- Lid over the spare-staple store in the back of a stapler's handle. The user should see whether a strip is inside.
- Datum: the handle pin. Distances run forwards along the handle, heights square to it.
- Hinge: the pin's ends, 3 mm thick, stand out from the handle's cheeks (21.8 mm wide) to 24.6 mm overall.
- Between the cheeks the handle has a round back of 13.9 mm radius. The lid must pass it and open 65°.
- The store's contents reach 16.1 mm height, from 10 to 36 mm forward, and are 9.3 mm wide. Its walls, 11.9 mm wide outside, reach 14.5 mm.
- Outside, the lid continues the handle: 25 mm wide, up to 18.8 mm high.
- Catch: on each side, an edge in the handle at 4.2 mm height, 10.6 mm from the centre, open from 30 to 34.5 mm forward. Above it the flank's inside leans in, to 10.57 mm from the centre at 9.9 mm height; from there up, a notch is cut right through the flank, 28.7 to 34.5 mm forward. A thumbnail must free the catch.
- It gets dropped and carried in bags.
- 500,000 a year, with no separate hinge or catch parts.

A see-through lid with its own snaps must bend without cracking. That rules out brittle clear plastics and leads to polycarbonate, tinted and moulded in a polished tool, with a 1.4 mm wall.

- **Hinge:** two round wings of 10 mm radius lie outside the cheeks, with 3.2 mm holes that turn on the pin's ends.
- **Rear edge:** the roof ends on the handle's round back, with 0.15 mm of clearance towards the cheeks and about 0.7 mm in the middle, so the lid can swing over it.
- **Catch:** two arms, 3 mm wide and 1 mm thick, hang down inside the handle's flanks. Each barb catches about 0.33 mm. The flank leans in above the edge, so an arm bends 10.97 - 10.57 = 0.4 mm before it comes free. Bent by that much 6.8 mm below its root, it strains 1.5 x 1 x 0.4 / 6.8² = 1.3%. A sharp inside corner at the root, on the side that is stretched, would at least double the strain there, to 2.6%, and polycarbonate stands only about 2.4% in repeated bending. So this corner has a 0.5 mm radius, half the arm's thickness, which holds the rise to about 1.5 times: 1.5 x 1.3 = about 2%. The notch in the flank leaves room for it.
- **Thumbnail:** a ledge on each side, 28.2 to 36.6 mm forward, stands 0.45 mm proud above the catch.

A slide on each side of the mould forms the hinge hole and the barb together.

CAD program (FreeCAD, mm):

```python
"""Smoked cover. The origin is on the handle pin's axis; x runs rearwards, so distances forwards are negative, and z is the height."""

import FreeCAD as App
import Part
from FreeCAD import Vector
from math import cos, dist, radians, sin, tan

HANDLE_TILT = 25
DRAFT = 0.75
HALF = 12.5
COVER_T = 1.4
CHEEK_IN = 9.3
CHEEK_OUT = 10.9
GAP = 0.15
RIDGE = [(-66.5, -4), (-68.2, 1), (-69.4, 6.5), (-69.2, 10.5), (-66.5, 12.4), (-59, 14.4), (-47, 16.9), (-33, 18.8), (-14, 18.4), (-5, 17.1), (1, 15.1), (7, 12.6), (13, 8.7), (19, 2)]
FLANK = [(-62, -4), (-63.4, 1), (-64.6, 6.4), (-64.4, 8.6), (-62.8, 9.6), (-57, 10.4), (-46, 11.6), (-32.5, 12.8), (-14.5, 13.4), (-6, 13.2), (0.3, 12.6), (6.3, 11.2), (12.3, 7.8), (18.3, 1.2)]
CROWN_ANGLE = 80
COVER_FRONT = [(-41.7, 21), (-36, 11.7)]
COVER_CURVE = [(-32.5, 11), (-28.2, 10.8), (-22, 8.8), (-16.4, 5), (-11.6, -0.5)]
NAIL_LEDGE, LEDGE_ROUND, LEDGE_OUT = [(-38, 10), (-38, 12.9), (-30, 12), (-27, 10)], 3, 0.3
WING_R, WING_ANGLE, COVER_HOLE = 10, 35, 3.2
COVER_END = -1.5
CATCH_XS, CATCH_YS, CATCH_ZS, CATCH_BARB = (-34, -31), (9.5, 10.5), (2.4, 3.9, 10.7), 0.47  # cover's snap arms; z of tip, barb and root
CATCH_ROUND = 0.5  # at each arm's root, on the side that is stretched
BARREL_R = 13.9
BARREL_EDGE = 1


def turned(point, angle):
    """A point (x, z) after its piece has swung nose-up by angle."""
    (x, z), a = point, radians(angle)
    return x * cos(a) + z * sin(a), z * cos(a) - x * sin(a)


def polygon(points):
    """A flat face with straight edges between the points."""
    return Part.Face(Part.makePolygon([*points, points[0]]))


def across(face, half):
    """A face on y = 0, extruded by half to each side."""
    return face.translated(Vector(0, -half, 0)).extrude(Vector(0, 2 * half, 0))


def rounded(solid, radius, middle):
    """The solid with a fillet on the edge that has its middle at the given point."""
    edge = min(solid.Edges, key=lambda e: e.CenterOfMass.distanceToPoint(middle))
    return solid.makeFillet(radius, [edge])


def side_face(points, guide, half, corners):
    """A spline spaced like guide, closed through corners, on the drafted plane that lies at y = half on z = 0."""
    at = [Vector(x, half * (1 - z * tan(radians(DRAFT)) / HALF), z) for x, z in (*points, *corners)]
    steps = [0.0]
    for a, b in zip(guide, guide[1:]):
        steps.append(steps[-1] + dist(a, b) ** 0.75)
    ends = at[len(points) - 1:] + at[:1]
    spline = Part.BSplineCurve()
    spline.interpolate(Points=at[:len(points)], Parameters=steps)
    return Part.Wire([spline.toShape(), *Part.makePolygon(ends).Edges])


def inward(points, amount, guide):
    """The points of a curve, moved to the right of a guide curve."""
    guide = [Vector(x, y, 0) for x, y in guide]
    ways = [(b - a).normalize() * amount for a, b in zip(guide[:1] + guide, guide[1:] + guide[-1:])]
    return [(x + way.y, z - way.x) for (x, z), way in zip(points, ways)]


def hull(inset=0.0):
    """The handle's crowned outer form, lofted from flank to flank."""
    rows, last = [], radians(CROWN_ANGLE)
    for t in (last * step / 5 for step in range(-5, 6)):
        drop = (1 - cos(t)) / (1 - cos(last))
        drop *= 0.6 + 0.4 * drop
        points = [(x + (u - x) * drop, z + (v - z) * drop) for (x, z), (u, v) in zip(RIDGE, FLANK)]
        rows.append(side_face(inward(points, inset, RIDGE), RIDGE, (HALF - inset) * sin(t) / sin(last), [(20 - inset, -17 - inset), (-55, -17 - inset)]))
    return Part.makeLoft(rows, True, False, False, 8)


def slab(half):
    """All that lies between two drafted side planes."""
    lean = 25 * tan(radians(DRAFT))
    return polygon(
        [Vector(-80, s * (half - k * lean), 25 * k) for s, k in ((1, 1), (-1, 1), (-1, -1), (1, -1))]
    ).extrude(Vector(105, 0, 0))


def cover_side():
    """Side outline of the smoked cover, drawn right across the stapler."""
    corner = turned((WING_R, 20), -HANDLE_TILT)
    points = [Vector(x, 0, z) for x, z in (COVER_FRONT[-1], *COVER_CURVE, turned((-WING_R, 0), -WING_ANGLE))]
    down_x, down_z = turned((0, -1), -WING_ANGLE)
    spline = Part.BSplineCurve()
    spline.interpolate(Points=points, InitialTangent=Vector(1, 0, -0.3), FinalTangent=Vector(down_x, 0, down_z))
    middle, end = [
        Vector(x, 0, z)
        for x, z in (
            turned((WING_R, 0), 90 - (WING_ANGLE + HANDLE_TILT) / 2),
            turned((WING_R, 0), -HANDLE_TILT),
        )
    ]
    arc = Part.Arc(points[-1], middle, end)
    rest = Part.makePolygon([
        end,
        *(Vector(x, 0, z) for x, z in (corner, (corner[0], 25), COVER_FRONT[0])),
        points[0],
    ])
    return across(Part.Face(Part.Wire([spline.toShape(), arc.toShape(), *rest.Edges])), 30)


def barrel(gap=0.0):
    """The upper half of the shell's round back; with a gap, the room that the cover leaves for it."""
    r, half = BARREL_R + gap, CHEEK_OUT + gap
    profile = polygon([
        Vector(x, y, 0)
        for x, y in [(0, -half), (r - BARREL_EDGE, -half), (r, -CHEEK_IN), (r, CHEEK_IN), (r - BARREL_EDGE, half), (0, half)]
    ])
    return (
        profile.rotated(Vector(0, 0, 0), Vector(0, 1, 0), 10)
        .revolve(Vector(0, 0, 0), Vector(0, -1, 0), 145)
        .common(slab(half))
    )


nail_ledge = rounded(
    across(polygon([Vector(x, 0, z) for x, z in NAIL_LEDGE]), HALF + LEDGE_OUT),
    LEDGE_ROUND,
    Vector(-30, 0, 12),
)
end_room = Part.makeBox(20 - COVER_END, 2 * HALF, 20, Vector(COVER_END, -HALF, 0)).common(slab(CHEEK_OUT + GAP))
pivot = Part.makeCylinder(COVER_HOLE / 2, 2 * HALF + 1, Vector(0, -HALF - 0.5, 0), Vector(0, 1, 0))

cover = (
    hull()
    .fuse(nail_ledge)
    .common(cover_side())
    .cut(hull(COVER_T))
    .cut(barrel(GAP))
    .cut(end_room)
    .cut(pivot)
)

# snap arms
(inner, outer), (tip, barb, root) = CATCH_YS, CATCH_ZS
arm = polygon([
    Vector(CATCH_XS[0], y, z)
    for y, z in [
        (inner - 0.1, 15.3), (inner + 0.1, tip), (outer - 0.2, tip), (outer + CATCH_BARB, barb - 0.2), (outer + CATCH_BARB, barb), (outer, barb + 0.35),
        (outer, root), (outer + 1, root), (outer + 1, 13),
    ]
]).extrude(Vector(CATCH_XS[1] - CATCH_XS[0], 0, 0))
arm = rounded(arm, CATCH_ROUND, Vector(sum(CATCH_XS) / 2, outer, root))

result = cover.multiFuse([arm, arm.mirror(Vector(0, 0, 0), Vector(0, 1, 0))]).removeSplitter()
Part.show(result)
```
